Design the fixed side plate of the stand that carries a scale's weighbeam, 150 a year. A removable plate faces it, so the beam can be taken out.

Datum: the beam's knife edge and the beam's middle plane.

- The stand's base is 104 mm below the edge.
- The bearing is a hard ring, 18 mm outside and 8 mm wide, centred 6 mm above the edge.
- The plates' inner faces are 40 mm apart. The knife is 55 mm long, centred, and its pointed ends run against hard covers on the plates' outer faces with 0.5 mm of play each.
- Each cover is held by two M4 screws, 18 mm either side of the edge and 13 mm below it.
- A spacer block, 20 mm thick and 46 mm high, stands on the base between the plates, centred 11 mm to one side.
- On that side a sliding weight comes within 38 mm of the edge.

The plate carries 290 N. The bearing must line up with the one opposite. Outdoors.

The load is small, 290 / (18 × 8) = 2 MPa under the ring, so position decides this plate. Its outer face has to be 28 mm from the middle to give the knife's ends their 0.5 mm, and from an inner face at 20 mm that makes it 8 mm thick. The ring then fills its seat from face to face.

I use S355 plate, laser-cut. A column 42 mm wide stands on the base, flush with the spacer block's side, and both are welded to it. The top widens to 52 mm, to give the cover's screws metal outside them, and still clears the sliding weight by 12 mm. It ends 20 mm above the edge, which leaves 5 mm over the ring.

The 18 mm seat is laser-cut to 16 mm and bored to size only after welding, with the removable plate screwed on and both seats bored in one setting. A reamer would follow the hole to wherever the weld had pulled it. The removable plate comes off again to let the beam in, and its M6 screws sit in 6.6 mm holes, so it can go back 0.3 mm out of line. As drawn, nothing else places it: two 4 mm dowels between it and the spacer block must be added, and fitted before the boring. The seat is masked when the stand is painted.

The model, in OpenSCAD:

```openscad
// Stand cheek. The knife's edge is at x = y = 0, with y up; z = 0 is the plate's own middle, 24 mm from the beam's.

$fn = 96;

FRAME_TOP = 1210;
BEARER_H = 20;
SHELF_T = 3;
SHELF_TOP = FRAME_TOP + BEARER_H + SHELF_T;
SMALL_RING = 18;
SMALL_BORE = 12;
RING_W = 8;
FULCRUM_Z = 1345;
BASE_T = 8;
BASE_TOP = SHELF_TOP + BASE_T;
COLUMN_W = 42;
COVER_W = 52;
COVER_Z = [-39, 20];
COVER_SCREWS = [[-18, -13], [18, -13]];
CHEEK_SEATS = [[0, SMALL_BORE / 2, SMALL_RING]];

module cover() {
    translate([0, (COVER_Z[0] + COVER_Z[1]) / 2])
        offset(r = 2)
            offset(delta = -2)
                square([COVER_W, COVER_Z[1] - COVER_Z[0]], center = true);
}

module column() {
    translate([0, (BASE_TOP - FULCRUM_Z) / 2])
        square([COLUMN_W, FULCRUM_Z - BASE_TOP], center = true);
}

linear_extrude(height = RING_W, center = true)
    difference() {
        union() {
            cover();
            column();
        }

        for (seat = CHEEK_SEATS)
            translate([seat[0], seat[1]])
                circle(d = seat[2]);

        for (screw = COVER_SCREWS)
            translate(screw)
                circle(d = 4);
    }
```
